The lift drive of a shelf-carrying robot hangs on an upright plate, and this piece joins that plate to the chassis against a pull of 5.25 kN along y, 117 mm above its underside. With the origin below the drive's axis on the robot's centre plane, it rests on two bars 30 mm wide at y = ±44, which have M10 threads at x = -62, 0 and 32 and 6 mm locating pins at x = -46 that rise 8 mm; the upright is 12 mm thick, 130 mm wide and stands at x = -31 to -19, with two 45 mm stiffeners on its +x side at y = ±59. A switch bracket takes two M4 screws at x = 66, y = ±10, the ribs beside it are 231 mm apart, and 1,500 are made a year.

The pull tries to tip the drive over: 5.25 kN × 117 mm = 614 N m. Over the 88 mm between the two bars that is 7 kN, or 2.3 kN for each of three M10 screws in a row, which is light work for them.

I cut the piece from 10 mm S235 plate, which welds well to the upright and its stiffeners. The thickness covers the 8 mm pins. At 158 by 140 mm it extends past the upright's edges by 5 mm each side for the weld, and out to the switch bracket's threads. A square window of 44 mm lies between the screw rows.

Screw, pin and bracket holes are drilled only after the upright is welded on, and are measured from the drive's seat in it. Otherwise weld distortion would shift the drive's axis against the pins.

The part in build123d (millimetres):

```python
"""Lift foot."""

from build123d import *

SIDES = (1, -1)  # right and left, or front and rear
CLEAR = {3: 3.4, 4: 4.5, 5: 5.5, 6: 6.6, 8: 9, 10: 11}
DOWEL_HOLE = 6.05
UPRIGHT_W = 130
FOOT_T = 10
FOOT_SCREW_X, FOOT_SCREW_Y, FOOT_DOWEL_X = (-62, 0, 32), 44, -46
SENSOR_X = 51
SENSOR_SCREWS = [(15, s * 10) for s in SIDES]


def rod(diameter, z0, z1, points=((0, 0),), plane=Plane.XY, mode=Mode.ADD, taper=0):
    """Round bosses from z0 to z1, on the part being built."""
    with BuildSketch(plane.offset(z0)) as section:
        with Locations(*points):
            Circle(diameter / 2)
    extrude(section.sketch, amount=z1 - z0, taper=taper, mode=mode)


def drill(diameter, z0, z1, points=((0, 0),), plane=Plane.XY):
    rod(diameter, z0, z1, points, plane, Mode.SUBTRACT)


def block(width, height, z0, z1, points=((0, 0),), radius=0, plane=Plane.XY, mode=Mode.ADD, taper=0):
    """Rectangular pads from z0 to z1, on the part being built."""
    with BuildSketch(plane.offset(z0)) as section:
        with Locations(*points):
            RectangleRounded(width, height, radius) if radius else Rectangle(width, height)
    extrude(section.sketch, amount=z1 - z0, taper=taper, mode=mode)


def window(width, height, z0, z1, points=((0, 0),), radius=0, plane=Plane.XY, taper=0):
    block(width, height, z0, z1, points, radius, plane, Mode.SUBTRACT, taper)


with BuildPart() as foot:
    block(158, UPRIGHT_W + 10, 0, FOOT_T, radius=6)
    window(44, 44, 0, FOOT_T, [(20, 0)], 10)
    drill(DOWEL_HOLE, 0, FOOT_T, [(FOOT_DOWEL_X, s * FOOT_SCREW_Y) for s in SIDES])
    drill(CLEAR[10], 0, FOOT_T, [(x, s * FOOT_SCREW_Y) for x in FOOT_SCREW_X for s in SIDES])
    drill(4, 0, FOOT_T, [(SENSOR_X + x, y) for x, y in SENSOR_SCREWS])

result = foot.part
```
